- The part holds a hand-cranked rack jack beside a telescopic column, and takes in the rack as the column is lowered.
- Datum: top of the foot plate, z = 0, on the post's own axis. The post is welded on there.
- A 45 mm square sleeve with 2 mm wall stands on the post's top at z = 1,490 mm.
- The jack's bracket, 40 mm wide, is welded to the face toward the column from z = 1,355 mm up.
- The rack, 25 x 25 mm, runs inside, its centre 6 mm off the axis, away from the column. A cross pin through it is 36 mm long.
- A strap on the moving column slides along the outside; its gap is 54 mm wide.
- Load: 4.9 kN downward, up to 16 mm off the axis.
- Indoors. 40 a year.

The rack has to disappear into the post while a strap slides along its outside, so a plain square tube does both jobs. A 50 mm section leaves 2 mm a side in the strap's 54 mm gap. With a 4 mm wall it is 42 mm clear inside: 3 mm at each end of the cross pin, and 2.5 mm beside the off-centre rack.

The load is small for this section. Compression gives about 7 MPa, and the 16 mm offset adds 4,900 x 16 / 9,800 = 8 MPa. Even as a free-standing strut of 1,490 mm it would buckle only near 58 kN.

S235 hollow section is sawn square to 1,490 mm. Foot, bracket and top sleeve are all welded on, so the post needs no holes. It is painted after welding.

The part in CadQuery (millimetres):

```python
"""Jack post."""

import cadquery as cq

BASE_PLATE = 50
FOOT_HEIGHT = 100
DECK = FOOT_HEIGHT + 2 * BASE_PLATE
FOOT_PLATE_T = 15
COLUMN_FOOT = DECK + FOOT_PLATE_T
POST = 50
POST_WALL = 4
POST_CORNER = 6
POST_TOP = 1705
POST_LENGTH = POST_TOP - COLUMN_FOOT

outer = cq.Workplane("XY").rect(POST, POST).extrude(POST_LENGTH).edges("|Z").fillet(POST_CORNER)
bore = (
    cq.Workplane("XY")
    .rect(POST - 2 * POST_WALL, POST - 2 * POST_WALL)
    .extrude(POST_LENGTH)
    .edges("|Z")
    .fillet(POST_CORNER - POST_WALL)
)

result = outer.cut(bore)
```
